At the end of a robot's forearm sits the first wrist joint, and this housing holds its drive and joins it to the forearm tube. All depths run from the joint's mouth. A reducer of 80 mm diameter and a plate behind it end at 28, held by twelve M3 screws on a 74 circle. In front of them a plastic glide ring, 81 outside and 5 long, is pressed into the mouth. The motor's stator, 60 in diameter, ends at 49. A 37 × 7 bearing follows, with a 0.8 spring behind it. Brake and circuit board are screwed to a face at 60, the brake by three M3 screws on a 43.5 circle, the board on a 44 mm square. The back is open from 80 deep, up to 38.5 from the joint axis on the tube's side, and is closed by a plastic cap held on the board's posts. The tube, 64 outside and 58 inside, meets the joint axis squarely at 72 deep and ends 85 from that axis. The joint gives up to 70 N m. Twenty a year, painted, for indoor use.

A hollow elbow with accurate seats is costly to mill from solid. Sand casting in A356 gives the shape with 4.5 mm walls for the price of a pattern, and mainly the seats are milled.

The barrel is 86 mm outside. Its bores step down from the mouth: 81 mm to 5 deep for the glide ring, 80 to 28, 60 to 49, then 37.02 for the bearing to 58.5. All can be cut from one side, so they share an axis. The wall round the reducer is 3 mm, and 2.5 round the glide ring. A web stands between motor and brake, with a 14 mm hole for the motor's lead.

Toward the forearm a 57.8 mm spigot, 40 long, enters the tube with a 0.1 mm bond gap. Two 5 mm cross holes take pins that fix the angle and back up the bond. At 70 N m the spigot sees about 9 MPa across those holes.

The model, in build123d:

```python
"""Forearm housing."""

from functools import cache
from math import cos, radians, sin, sqrt, tan
from build123d import *

class Sizes:
    """Named sizes that belong together."""

    def __init__(self, **sizes):
        self.__dict__.update(sizes)


LARGE = Sizes(name="Large", r=58, band=15, spigot=100, radial=(5, 16), reducer=110, face=-3, ring=(15, 31), ring_pcd=102, ring_screw=(4, 30), output=88, output_pcd=77, output_screw=(4, 20), cup=63, wave=10, mouth=5, plate=4, bearing=29,
              stator=(85, 52), motor=(37, 65), web=76, brake=(70, 18), brake_screw=25, board=101, posts=(38, 20), board_size=(102, 86), lead=40, core=2.2, rated=140, peak=204, speed=150, amps=16)
SMALL = Sizes(name="Small", r=43, band=9, spigot=70, radial=(3, 12), reducer=80, face=-1.5, ring=(14, 25), ring_pcd=74, ring_screw=(3, 20), output=64, output_pcd=54, output_screw=(3, 12), cup=45, wave=8, mouth=5, plate=3, bearing=22,
              stator=(60, 37), motor=(30, 49), web=60, brake=(50, 13), brake_screw=20, board=80, posts=(22, 22), board_size=(72, 72), lead=29, core=1.5, rated=35, peak=70, speed=180, amps=6.5)
RING_SCREWS = 12
RADIAL_SCREWS = 8
ELBOW = Sizes(joint=LARGE, corner=58, branch=112, crown=38, neck=32, edge=42)
FORE = Sizes(joint=SMALL, corner=72, branch=85, crown=47, neck=32, edge=16)
WALL = 4.5
CAP_RISE = 8
CAP_R = 10
BAND_T = 2
RUN_GAP = 0.5
CAST_STOCK = 2
TUBE_LAP, TUBE_STEP, TUBE_T, TUBE_BOND, TUBE_PIN = 40, 3.5, 3, 0.1, (5, 8)
SPIGOT_PAST = 3
BEARING = (25, 37, 7)
BEARING_SEAT = BEARING[1] + 0.02
BEARING_LIP = 1.5
OUTPUT_RING = (32, 5)
KEY_NOTCH = 6
BOARD_T = 1.6
LEAD_HOLE = 14
PITCH = {3: 0.5, 4: 0.7, 5: 0.8, 6: 1, 8: 1.25, 12: 1.75, 16: 1.5, 20: 1.5}  # M16 and M20 as on cable glands
TAP_DRILL = {3: 2.5, 4: 3.3, 5: 4.2, 6: 5, 8: 6.8, 12: 10.2, 16: 14.5, 20: 18.5}
CLEARANCE = {3: 3.4, 4: 4.5, 5: 5.5, 6: 6.6, 8: 9, 12: 13}
CAP_HEAD = {3: (5.5, 2.5), 4: (7, 3), 5: (8.5, 4), 6: (10, 5), 8: (13, 6), 12: (18, 10)}  # ISO 4762: head, key
SUNK = 0.3  # countersunk heads lie so far under the surface
POINT = 0.5 / tan(radians(59))  # height of a drill's point for each mm across
X = Vector(1, 0, 0)
Z = Vector(0, 0, 1)
ON = (Align.CENTER, Align.CENTER, Align.MIN)
CUT = Mode.SUBTRACT
BOTH = (-1, 1)


def four(x, y):
    return [(i * x, k * y) for i in BOTH for k in BOTH]


def circle(d, count, start=0):
    return [(d / 2 * cos(a), d / 2 * sin(a)) for a in (radians(start + 360 * k / count) for k in range(count))]


def outline(points, plane=Plane.XY):
    """A closed sketch through (u, v) corners; (u, v, r) rounds that corner."""
    corners = [p[:2] for p in points]
    clockwise = sum(a[0] * b[1] - a[1] * b[0] for a, b in zip(corners, corners[1:] + corners[:1])) < 0
    with BuildSketch(plane) as sketch:
        Polygon(*(corners[::-1] if clockwise else corners), align=None)
        for u, v, r in (p for p in points if len(p) == 3):
            fillet(sketch.vertices().sort_by_distance((u, v, 0))[0], r)
    return sketch.sketch


def half_section(points):
    """The sketch of a round piece through (diameter, z) corners; (diameter, z, c) chamfers that corner."""
    spots, corners = [Vector(p[0] / 2, p[1]) for p in points], []
    for k, (p, spot) in enumerate(zip(points, spots)):
        corners += [spot + (spots[(k + s) % len(spots)] - spot).normalized() * p[2] for s in BOTH] if len(p) == 3 else [spot]
    return outline([(c.X, c.Y) for c in corners], Plane.XZ)


def hole(at, way, d, depth, kind="drill", through=True, sink=0, bore=None):
    """kind: drill, ream or tap; sink: a countersink's diameter; bore: a counterbore's diameter and depth."""
    return Sizes(at=Vector(at), way=Vector(way), d=d, depth=depth, kind=kind, through=through, sink=sink, bore=bore)


def tapped(at, way, m, depth, through=False):
    return hole(at, way, m, depth, "tap", through)


def clear(at, way, m, depth, sunk=False, bore=0):
    return hole(at, way, CLEARANCE[m], depth, sink=(2.24 * m + 2 * SUNK) * sunk, bore=(CAP_HEAD[m][0] + 1, bore) if bore else None)


def pilot_of(h):
    """Diameter and depth of the drill that goes ahead of a tap or reamer."""
    if h.kind == "tap":
        return TAP_DRILL[h.d], h.depth + (0 if h.through else 3 * PITCH[h.d])
    if h.kind == "ream":
        return round(h.d - (0.1 if h.d <= 6 else 0.2 if h.d <= 13 else 0.5), 1), h.depth + (0 if h.through else 0.6)
    return h.d, h.depth


def drill(holes):
    """Cuts the holes in the piece that is being built."""
    tools = []
    for h in holes:
        d, depth = pilot_of(h)
        top = h.sink or (h.bore[0] if h.bore else h.d)
        mouth = [(top, 0), (h.d, (top - h.d) / 2)] if h.sink else [h.bore, (h.d, h.bore[1])] if h.bore else []
        tip = [(d, h.depth), (d, depth)] if depth > h.depth else []
        over = 1 if h.sink else 0.01
        corners = [(0, -over), (top + 2 * bool(h.sink), -over), *mouth, (h.d, h.depth), *tip, (0, depth + (0 if h.through else POINT * d))]
        face = Face(Wire.make_polygon([(across / 2, 0, z) for across, z in corners]))
        tools.append(Plane(h.at, z_dir=h.way).location * Solid.revolve(face, 360, Axis.Z))
    add(tools, mode=CUT)


def disc(d, z0, z1, mode=Mode.ADD, at=((0, 0),)):
    with Locations(*[(x, y, z0) for x, y in at]):
        Cylinder(d / 2, z1 - z0, align=ON, mode=mode)


def block(x, y, z, mode=Mode.ADD):
    """A box; each size is (from, to), or a width about 0."""
    spans = [s if isinstance(s, tuple) else (-s / 2, s / 2) for s in (x, y, z)]
    with Locations(tuple(sum(s) / 2 for s in spans)):
        Box(*(abs(b - a) for a, b in spans), mode=mode)


@cache
def elbow_body(c, wall=0.0, start=0.0, past=0.0):
    """A mitred elbow with rounded edges, lofted from the barrel along z to the branch along x.
    Each section is an ellipse: its point on the back, its point in the crotch, its half width."""
    r, crown, neck, edge, end = c.joint.r - wall, c.crown - wall, c.neck - wall, c.edge - wall, c.branch + past
    tapers = c.neck < c.joint.r
    top, low, crotch = c.corner + crown, c.corner - neck - 2 * tapers, (12 if tapers else 5) + wall
    mouth = (-r, start), (r, start), r
    bend = [((-r, top - edge), (r, low - crotch), r), ((-r, top), (r, low), r), ((edge - r, top), (r + crotch, low), r)]
    round_at = lambda x: ((x, c.corner + neck), (x, c.corner - neck), neck)
    runs = [[mouth, bend[0]], bend, [bend[2], round_at(end)]]
    if tapers:
        waist = c.branch - 8
        taper = [bend[2], ((0.15 * waist, top), (r + crotch + 2, low), r), ((0.45 * waist, c.corner + neck), (r + crotch + 6, c.corner - neck), neck), round_at(waist)]
        runs[2:] = [taper, [round_at(waist), round_at(end)]]
    square = [(1, 0), (1, 1), (0, 1), (-1, 1), (-1, 0), (-1, -1), (0, -1), (1, -1), (1, 0)]
    spot = lambda a, b, w, u, v: ((a[0] + b[0] + u * (a[0] - b[0])) / 2, v * w, (a[1] + b[1] + u * (a[1] - b[1])) / 2)
    quarters, weights = [square[k:k + 3] for k in (0, 2, 4, 6)], [1, sqrt(0.5), 1]
    faces = [Face.make_bezier_surface([[spot(*s, *q) for q in quarter] for s in run], [weights] * len(run)) for run in runs for quarter in quarters]
    faces += [Face(Wire([Edge.make_bezier(*(spot(*s, *q) for q in quarter), weights=weights) for quarter in quarters])) for s in (mouth, round_at(end))]
    return Solid(Shell(faces)).fix()


def cap_seam(c, gap=0.0):
    """Side view of all that belongs to the cap."""
    x, z, far = c.joint.r - WALL - gap, c.corner + CAP_RISE + gap, c.joint.r + 20
    return outline([(-far, z), (x, z, CAP_R - gap), (x, z + far), (-far, z + far)], Plane.XZ)


def collar_plane(c):
    """The mouth of the joint whose output carries this casting."""
    if c is ELBOW:
        return Plane((0, 0, -c.joint.band), X, -Z)
    return Plane((c.branch + c.joint.band, 0, c.corner), Z, X)


def collar_d(j):
    return 2 * (j.r - BAND_T)


def spigot_z(j):
    return -j.band - SPIGOT_PAST


def radial_seats(j):
    """Place and outward way of each screw under the band."""
    return [(Vector(x, y, -(j.band + 1) / 2), Vector(x, y, 0).normalized()) for x, y in circle(collar_d(j), RADIAL_SCREWS, 180 / RADIAL_SCREWS)]


def collar_holes(j, plane=Plane.XY):
    reach = (collar_d(j) - j.spigot) / 2 + 1
    return [clear(plane.from_local_coords(p), plane.origin - plane.from_local_coords(out), j.radial[0], reach, sunk=True) for p, out in radial_seats(j)]


def collar_bore(j):
    return [(0, 0), (j.spigot + 2, 0), (j.spigot, -1), (j.spigot, spigot_z(j)), (0, spigot_z(j))]


def neck_plane(c):
    return Plane((c.branch, 0, c.corner), Z, X)


def neck_sizes(c):
    """Outside and bore of the spigot on which the link's tube is bonded."""
    return 2 * (c.neck - TUBE_T - TUBE_BOND), 2 * (c.neck - TUBE_T - TUBE_STEP - 1)


def pin_holes(plane, r):
    """Two pins across each bonded lap set the link's axes parallel and back up the bond. They lie flush under the paint"""
    return [hole(plane.offset(TUBE_LAP / 2).origin + plane.y_dir * s * r, plane.y_dir * -s, TUBE_PIN[0], 6) for s in BOTH]


def neck_holes(c):
    return pin_holes(neck_plane(c), neck_sizes(c)[0] / 2)


@cache
def casting_room(c):
    """What the core leaves free behind the web and in the branch."""
    j = c.joint
    with BuildPart() as room:
        add(elbow_body(c, WALL, 1, -1))
        if c is ELBOW:
            block(300, 300, (-1, 8), CUT)
        else:
            disc(2 * j.r - 2, -1, j.web + CAST_STOCK, CUT)
        block((c.branch - 7, c.branch + 1), 300, (0, 300), CUT)
        if c.neck < j.r:
            add(Solid.make_cylinder(neck_sizes(c)[1] / 2, TUBE_LAP + 8, neck_plane(c).offset(-8)))
        if c.neck == j.r or c is ELBOW:
            add(Solid.make_cylinder(j.spigot / 2 - 5, j.band + (8 if c is ELBOW else 7), collar_plane(c).offset(-j.band - (8 if c is ELBOW else 7))))
    return room.part


def housing_bores(j):
    """Diameter and depth of the seats of glide ring, reducer, stator, rotor's room, bearing, and of the web's hole."""
    return [(j.reducer + 1, j.mouth), (j.reducer, j.ring[1] + j.plate), (j.stator[0], j.motor[1]), (j.stator[0] - 4, j.web - 9), (BEARING_SEAT, j.web - BEARING_LIP), (BEARING[1] - 5, j.web)]


def ring_screws(j):
    return circle(j.ring_pcd, RING_SCREWS, 180 / RING_SCREWS)


def front_holes(j):
    floor, (m, length) = j.ring[1] + j.plate, j.ring_screw
    return [tapped((x, y, floor), Z, m, j.ring[0] + length - floor + 1.5) for x, y in ring_screws(j)]


def brake_screws(j):
    return circle(j.brake[0] - 6.5, 3)


def lead_way(j):
    """Where the motor's lead comes through the web, opposite its socket."""
    return 2.5 - j.stator[0] / 2


def rear_holes(j):
    return [*(tapped((x, y, j.web), -Z, 3, 7.5) for x, y in four(*j.posts)), *(tapped((x, y, j.web), -Z, 3, 9, True) for x, y in brake_screws(j)), hole((0, lead_way(j), j.web), -Z, LEAD_HOLE, j.web - j.motor[1], through=False)]


def key_notch(c):
    """Depth of the notch in the rim through which a straight driver reaches the encoder ring's screw. A tongue of the cap closes it"""
    return max(0, c.corner + CAP_RISE + KEY_NOTCH / 2 - ring_screw_z(c.joint))


def notch_section(c, gap=0.0):
    half, rim = KEY_NOTCH / 2 - gap, c.corner + CAP_RISE
    floor = rim - key_notch(c) + gap
    return outline([(-half, floor), (half, floor), (half, rim + 1), (-half, rim + 1)], Plane.XZ)


def output_ring_z(j):
    return j.board + BOARD_T + 3


def ring_screw_z(j):
    return output_ring_z(j) + OUTPUT_RING[1] / 2


c = FORE

j = c.joint
with BuildPart() as part:
    add(elbow_body(c))
    if c.neck < j.r:
        d = neck_sizes(c)[0]
        revolve(neck_plane(c) * half_section([(0, -1), (d, -1), (d, TUBE_LAP, 0.5), (0, TUBE_LAP)]), Axis(neck_plane(c).origin, X))
    if c.neck == j.r or c is ELBOW:
        plane = collar_plane(c)
        revolve(plane * half_section([(0, -j.band - 1), (collar_d(j), -j.band - 1), (collar_d(j), -RUN_GAP), (0, -RUN_GAP)]), Axis(plane.origin, plane.z_dir))
        revolve(plane * half_section(collar_bore(j)), Axis(plane.origin, plane.z_dir), mode=CUT)
        drill(collar_holes(j, plane))
    add(casting_room(c), mode=CUT)
    if c.neck < j.r:
        drill(neck_holes(c))
    if c is not ELBOW:
        extrude(cap_seam(c), j.r + 5, both=True, mode=CUT)
        if key_notch(c):
            extrude(notch_section(c), -j.r - 5, mode=CUT)
        bores = housing_bores(j)
        steps = [corner for (d, z), (inner, _) in zip(bores, bores[1:]) for corner in ((d, z), (inner, z, 0.5) if inner in (j.stator[0], BEARING_SEAT) else (inner, z))]
        revolve(half_section([(0, -0.5), (bores[0][0] + 2, -0.5), (bores[0][0], 0.5), *steps, bores[-1], (j.spigot, j.web), (j.spigot, j.web + CAST_STOCK + 1), (0, j.web + CAST_STOCK + 1)]), Axis.Z, mode=CUT)
        drill(front_holes(j) + rear_holes(j))

result = part.part
```
